Behind the tail of a camera drone are a USB-C socket and a card slot. They need a cover that keeps out dust, opens with a fingernail and can't be lost.

- The opening is 21 mm wide and 15 mm high with 2 mm corner radii, in a gently curved wall 1.4 mm thick.
- The cover must swing fully out of the way, 90° about the opening's lower edge, so that plugs can enter.
- The wall's inner face is free for at least 3 mm below the opening.
- It is opened by hand, outdoors, in dry weather. The only load is the owner's pull.
- 300,000 a year.

A rigid door would need a pin and a catch. One soft TPU moulding can be plug, hinge and tether together.

The plug is 21.3 mm wide in the 21 mm opening. That squeezes it by 0.15 mm a side and holds it by friction. It is 11.5 mm high and only touches the opening's upper edge, so only the two ends grip. It follows the wall's curve, 1.7 mm thick, and stands 0.2 mm proud. That alone is too little for a fingernail, and would leave no gap above it to reach into. So the upper edge has a lip 8 mm wide and 1 mm thick that reaches 1.5 mm over the wall and stands at least 0.8 mm clear of it.

From the lower edge a strap 8 mm wide and 1 mm thick reaches 3 mm behind the wall, where it is bonded. A web between strap and plug bends when the flap opens, so the hinge has no separate piece to lose. The mould parts round the plug's edge.

The strap is bonded right up to the opening's edge, which leaves it no free length to bend in, and a plug of the opening's full height would jam on the wall with the 1.6 mm that stands in front of the strap. So the plug ends 3.5 mm above the lower edge, and the web, 1 mm thick, continues the strap over this height and 1.5 mm further up the plug's back. Bent by 90°, the web has a radius of 3.5 / (π / 2) = 2.2 mm at the middle of its thickness, which lies 0.5 mm behind the wall. That brings the plug's lower edge 2.2 - 0.5 = 1.7 mm forward from the wall's inner face, so it clears the wall's 1.4 mm by 0.3 mm; a web 2.5 mm high would bring it only 1.1 mm forward. The bend stretches the web's back by 0.5 / 2.2 = 23%, which TPU bears easily.

The web is as wide as the plug, though the strap is 8 mm wide: otherwise a hole 6.5 mm wide and 3.5 mm high on either side would let in dust. Beside the strap the web laps 0.5 mm behind the wall below the opening, unbonded, so that it closes the edge and still swings free. At its two ends it laps 0.15 mm.

The model, in CadQuery:

```python
"""Port flap. A soft plug, 0.3 wider than the tail's opening; its strap is bonded behind the wall, and the web between them is its hinge.
Drawn from the middle of the opening at the wall's outer face: x across, y up the wall, z into the drone."""

import math
import cadquery as cq

TUB = [(-85.3, 19.5, 14, 88.5, 12, 11, 43, 7, 40), (-82, 27.6, 20, 88, 18, 17, 43, 11, 40), (-76, 33.4, 23, 87, 22, 21, 43, 14, 40), (-64, 35.3, 25.6, 85, 24.8, 24, 43, 16, 40),
       (-45, 36.8, 26.6, 77, 25.6, 25, 44, 17, 40.5), (-22, 37.3, 28, 75.5, 27.3, 26.5, 41, 17, 32), (-4, 36.5, 28.5, 76, 27.8, 27, 41, 17.5, 30.5), (15, 34.8, 28.5, 77, 27.7, 26.8, 41, 17.5, 30.5),
       (41, 32.1, 28.3, 78, 27.4, 26.4, 40, 18, 30.5), (52, 31.8, 28.3, 78, 27.2, 26.2, 39, 20, 30.5), (65, 34, 28.3, 78, 27, 26, 38, 20.5, 30.5), (76, 34.4, 28, 79, 26.6, 25.4, 37, 20.5, 30.5),
       (82, 29, 26.6, 80, 26, 24, 40, 19, 34), (89.5, 26.4, 25.4, 80, 24.9, 21, 47, 15, 45.5)]
SEAM_Z, SEAM_KINK_Y, SEAM_RISE = 87.3, -56, 8  # the seam climbs toward the nose
BELLY_SEAM_Z = 49
FLAP, TAIL_FACE = (21, 15), (85.5, 38.8, 54)  # the flap's size; y, z and slope of the face it lies in


def tan(degrees):
    return math.tan(math.radians(degrees))


def box(x0, x1, y0, y1, z0, z1):
    return cq.Workplane("XY").box(x1 - x0, y1 - y0, z1 - z0, centered=False).translate((x0, y0, z0))


def mitres(points):
    """For each corner of a polygon, the step that moves both its sides inward by 1."""
    sides = list(zip(points, points[1:] + points[:1]))
    turn = math.copysign(1, sum(a.x * b.y - b.x * a.y for a, b in sides))
    inward = [cq.Vector(a.y - b.y, b.x - a.x, 0).normalized() * turn for a, b in sides]
    return [(a + b) * (1 / (1 + a.dot(b))) for a, b in zip(inward[-1:] + inward, inward)]


def whole(half):
    """The corners of one side, and those of the other in reverse."""
    return [*half, *[(-c[0], *c[1:]) for c in half[::-1] if c[0]]]


def even(rows, count):
    """Rows at even steps, on curves that pass through the given ones without overshooting."""
    steps = [math.hypot(b[0] - a[0], max(abs(v - u) for u, v in zip(a[1:], b[1:]))) for a, b in zip(rows, rows[1:])]
    rates = [[(v - u) / h for u, v in zip(a, b)] for a, b, h in zip(rows, rows[1:], steps)]
    slopes = [rates[0], *([2 * p * q / (p + q) if p * q > 0 else 0 for p, q in zip(a, b)] for a, b in zip(rates, rates[1:])), rates[-1]]
    out = []
    for i in range(count):
        s, k = i * sum(steps) / (count - 1), 0
        while k < len(steps) - 1 and s > steps[k]:
            s, k = s - steps[k], k + 1
        t, h = s / steps[k], steps[k]
        out.append([(1 + 2 * t) * (1 - t) ** 2 * a + t * (1 - t) ** 2 * h * p + t * t * (3 - 2 * t) * b + t * t * (t - 1) * h * q for a, b, p, q in zip(rows[k], rows[k + 1], slopes[k], slopes[k + 1])])
    return out


def flowing(points, blends):
    """A closed polygon with its corners flanked by points at twice their blend; a corner without a blend stands alone."""
    poles = [points[0]]
    for before, p, after, blend in zip(points, points[1:], points[2:], blends[1:]):
        near = [p + (q - p) * min(2 * blend / (q - p).Length, 0.46) for q in (before, after)] if blend else []
        poles += near[:1] + [p] + near[1:]
    poles.append(points[-1])
    return cq.Wire.makePolygon(poles, close=True)


def skin(rows, section, count, wall=0.0):
    """A solid through rows along y. section(row) gives corners (x, z, blend); wall moves the skin inward."""
    rows = even(rows, count)
    corners = [section(*row) for row in rows]
    points = [[cq.Vector(c[0], c[1], 0) for c in ring] for ring in corners]
    wires = []
    for k, row in enumerate(rows):
        a, b = max(k - 1, 0), min(k + 1, count - 1)
        steps = mitres(points[k])
        slopes = [-(q - p).dot(step.normalized()) / (rows[b][0] - rows[a][0]) for p, q, step in zip(points[a], points[b], steps)]
        mean = sum(slopes) / len(slopes)
        shift = wall * mean / math.hypot(1, mean)
        if k in (0, count - 1):
            shift = wall if k == 0 else -wall
        moved = [p + step * (wall * math.hypot(1, m) - m * shift) for p, step, m in zip(points[k], steps, slopes)]
        moved = [cq.Vector(p.x, row[0] + shift, p.y) for p in moved]
        blends = [c[2] and max(c[2] - 0.3 * wall, 0.3) for c in corners[k]]
        wires.append(flowing(moved, blends))
    return cq.Solid.makeLoft(wires)


TAIL = cq.Location((0, TAIL_FACE[0], TAIL_FACE[1]), (1, 0, 0), TAIL_FACE[2])


def seam_z(y):
    return SEAM_Z + max(SEAM_KINK_Y - y, 0) * tan(SEAM_RISE)


def tub(wall=0.0):
    """The tub, seen from the flap."""
    def section(y, w, xk, zk, xs, xl, zl, xb, zb):
        return whole([(w + 0.8, seam_z(y) + 8, None), (w - 0.2, seam_z(y) - 1.5, 0.6), (xk, zk, 3), (xs, BELLY_SEAM_Z + 3, None), (xl, zl, 2), (xb, zb, 2)])
    return cq.Workplane(obj=skin(TUB, section, 24, wall).moved(TAIL.inverse))


edge, half, web = -FLAP[1] / 2, FLAP[0] / 2 + 0.15, 3.5  # web: its free height between the wall's edge and the plug
plug = (
    cq.Workplane("XY", origin=(0, 0, -4))
    .rect(FLAP[0] + 0.3, FLAP[1])
    .extrude(8)
    .edges("|Z")
    .fillet(2)
    .intersect(tub(-0.2))
    .cut(tub(1.5))
    .cut(box(-12, 12, edge - 1, edge + web, -5, 5))
)

# The web, which laps behind the wall and runs up the plug's back, and the strap.
strap = (
    box(-half, half, edge - 0.5, edge + web + 1.5, -2, 8)
    .edges("|Z and <Y")
    .fillet(2)
    .union(box(-4, 4, edge - 3, edge, -2, 8))
    .intersect(tub(1.4))
    .cut(tub(2.4))
)

# The lip for a fingernail.
lip = box(-4, 4, -edge - 1.5, 1.5 - edge, -1.2, 1).cut(box(-5, 5, -edge, 2 - edge, -0.2, 2))

result = plug.union(strap).union(lip)
```
